This part closes the front end of a telescopic tube, carries the wrist, and holds the wrist's motor inside the tube. Datum: tube axis and the tube's front end, where the wrist's housing butts.

- Tube: 80 mm bore, 90 outside, with four countersunk M5 holes 24 mm behind the end, 20° to each side of the top and of the bottom.
- Wrist housing: threads for four M5 screws, 10 mm deep, 24 mm right and 22 mm left of the axis, 23.5 above and below it. A round 40 mm spigot, 4 mm long and 14 mm right of the axis, centres it.
- Motor, on the spigot's axis: 42 mm body, 22 mm pilot, four M4 on a 32 mm circle. Its clutch, 30 mm in diameter and 25 long, ends 4 mm behind the tube's end.
- A 9 mm cable and a 3 mm lead pass 15 mm left of the axis.

The joint sees 120 N m of bending, 210 at peak. 40 a year.

A round plug in a round tube is a turning job: 6061-T6 bar, 79.8 mm in diameter. The off-centre bores are then milled.

One 40 mm bore from the front does two jobs: it houses the clutch and receives the wrist's spigot, so motor and wrist share one axis. It is 36 mm deep: 4 for the spigot, 25 for the clutch and 7 for the motor's screw heads, which are 4 high. A 6 mm wall behind it carries the motor, which makes the plug 42 mm long.

The four M5 × 45 come from the rear, their heads sunk in that wall. Their rows are 47 mm apart, so 210 N m puts 210 / 0.047 / 2 = 2.2 kN on each, well within an M5's preload.

Cable and lead share a 12.5 mm hole, 2.75 mm from the clutch's bore. Four radial M5 threads hold the plug in the tube.

CAD program (build123d, mm):

```python
"""Front plug. x runs forward along the tube's axis, y to the left and z up; the tube's front end is at x = -76."""

import math
from collections import namedtuple
from build123d import *

PITCH = {3: 0.5, 4: 0.7, 5: 0.8, 6: 1, 8: 1.25, 10: 1.5, 12: 1.75, 16: 2}
CLEARANCE = {3: 3.4, 4: 4.5, 5: 5.5, 6: 6.6, 8: 9, 10: 11, 12: 13.5, 16: 17.5}
COUNTERBORE = {3: 6.5, 4: 8, 5: 10, 6: 11, 8: 15, 10: 18, 12: 20}
HEADS = {"ISO4762": {3: (5.5, 3, 2.5), 4: (7, 4, 3), 5: (8.5, 5, 4), 6: (10, 6, 5), 8: (13, 8, 6), 10: (16, 10, 8), 12: (18, 12, 10)},
         "ISO7380": {3: (5.7, 1.65, 2), 4: (7.6, 2.2, 2.5), 5: (9.5, 2.75, 3), 6: (10.5, 3.3, 4), 8: (14, 4.4, 5), 10: (17.5, 5.5, 6), 12: (21, 6.6, 8)},
         "ISO10642": {4: (8.96, 2.48, 2.5), 5: (11.2, 3.1, 3), 6: (13.44, 3.72, 4), 16: (33.6, 8.8, 10)}, "ISO4017": {10: (16, 6.4, 16)}}
CAP = "ISO4762"
FLUSH = "ISO10642"
INNER_TUBE = (90, 80)
REAR_PLUG, FRONT_PLUG, PLUG_WALL, CLUTCH_ROOM_D = (-96, -74), 42, 6, 40
WRIST_X = 445
NECK = 76
PITCH_OFFSET = -14
HAND_WAY_Y = 15
CUT = Mode.SUBTRACT
HERE = Location()
PX = (1, 0, 0)
NX = (-1, 0, 0)
PY = (0, 1, 0)
PZ = (0, 0, 1)
Screws = namedtuple("Screws", "d length grip seats sunk kind", defaults=(0, CAP))


def polar(radius, degrees):
    return radius * math.cos(math.radians(degrees)), radius * math.sin(math.radians(degrees))


def facing(way, *points):
    """A place at each point, with its z along way."""
    return [Location(Plane(point, x_dir=PZ if way[0] and way[1] else PY if way[0] else PX, z_dir=way)) for point in points]


def hole_circle(centre, diameter, angles):
    """Places on a circle about the z of centre."""
    return [centre * Pos(*polar(diameter / 2, angle)) for angle in angles]


def evenly(count, start=0):
    return [start + 360 * k / count for k in range(count)]


def within(frames, places):
    """Each of the places in each of the frames."""
    return [frame * place for frame in frames for place in places]


def outline(points):
    """A sketch through corners (u, v), or (u, v, radius) where they are rounded."""
    if not isinstance(points, list):
        return points
    with BuildSketch() as shape:
        Polygon(*[point[:2] for point in points], align=None)
        for point in points:
            if len(point) > 2 and point[2]:
                fillet(shape.vertices().sort_by_distance((*point[:2], 0))[0], point[2])
    return shape.sketch


def turned(profile, at=HERE, mode=Mode.ADD):
    """Revolves corners (diameter, z), (diameter, z, chamfer) or (diameter, z, 0, radius) about the z of at."""
    corners, points = [Vector(d / 2, z) for d, z, *_ in profile], []
    for k, (corner, given) in enumerate(zip(corners, profile)):
        beside = (corners[k - 1], corners[(k + 1) % len(corners)])
        ends = [corner + (other - corner).normalized() * given[2] for other in beside] if len(given) == 3 else [corner]
        points += [(p.X, p.Y, *given[3:]) for p in ends]
    revolve(at * (Plane.XZ * outline(points)), Axis(at.position, at.z_axis.direction), mode=mode)


def rods(places, d, z0, z1, mode=Mode.ADD):
    """A cylinder from z0 to z1 at each place."""
    with Locations(*[place * Pos(0, 0, (z0 + z1) / 2) for place in places]):
        Cylinder(d / 2, z1 - z0, mode=mode)


def bores(places, d, z0, z1):
    rods(places, d, z0, z1, CUT)


def clear(screws, deep=None):
    """Clearance holes for a set of screws, with their counterbores or countersinks."""
    bores(screws.seats, CLEARANCE[screws.d], -(deep or screws.grip), 0)
    if screws.kind == FLUSH:
        head, high, _ = HEADS[FLUSH][screws.d]
        with Locations(*[seat * Pos(0, 0, (1 - high) / 2) for seat in screws.seats]):
            Cone(screws.d / 2, head / 2 + 1, high + 1, mode=CUT)
    elif screws.sunk:
        bores(screws.seats, COUNTERBORE[screws.d], 0, screws.sunk)


def tap(screws, further=0):
    """Tapped holes for a set of screws: two pitches past the tip, and the core drilled two more."""
    pitch = PITCH[screws.d]
    end = -screws.length - 2 * pitch - further
    bores(screws.seats, screws.d, end, 1 - screws.grip)
    bores(screws.seats, round(screws.d - pitch, 1), end - 2 * pitch, end)


def placed(screws, frames):
    """The same screws or dowels, repeated in each of the frames."""
    return screws._replace(seats=within(frames, screws.seats))


SIDES = (-1, 1)
ALONG_X = facing(PX, (0, 0, 0))[0]
PLUG_FACE = WRIST_X - NECK
PLUG_SCREWS = Screws(5, 12, 4.6, [Pos(x, 0, 0) * Rot(angle, 0, 0) * Pos(0, 0, INNER_TUBE[0] / 2 - 0.4) for x,
                                  angles in ((sum(REAR_PLUG) / 2, (60, 110, 250, 300)), (PLUG_FACE - 24, (20, 160, 200, 340))) for angle in angles], kind=FLUSH)
PITCH_MOTOR = ALONG_X * Pos(PITCH_OFFSET, 0)
PLUG_BACK = -NECK - FRONT_PLUG
NECK_SCREWS = Screws(5, 45, FRONT_PLUG - PLUG_WALL, facing(NX, *[(PLUG_BACK + PLUG_WALL, y, s * 23.5) for y in (-24, 22) for s in SIDES]), PLUG_WALL)
HAND_WAY = facing(PX, (0, HAND_WAY_Y, 0))[0]
PITCH_MOTOR_SCREWS = Screws(4, 12, PLUG_WALL, hole_circle(PITCH_MOTOR * Pos(0, 0, PLUG_BACK + PLUG_WALL), 32, evenly(4)))

d = INNER_TUBE[1] - 0.2
with BuildPart() as plug:
    turned([(0, PLUG_BACK), (d, PLUG_BACK, 1), (d, -NECK, 1), (0, -NECK)], ALONG_X)
    bores([PITCH_MOTOR], 22, PLUG_BACK, -NECK)
    bores([PITCH_MOTOR], CLUTCH_ROOM_D, PLUG_BACK + PLUG_WALL, -NECK)
    bores([HAND_WAY], 12.5, PLUG_BACK, -NECK)
    clear(NECK_SCREWS)
    clear(PITCH_MOTOR_SCREWS)
    tap(placed(PLUG_SCREWS._replace(grip=2), [Pos(-WRIST_X, 0, 0)]))

result = plug.part
```
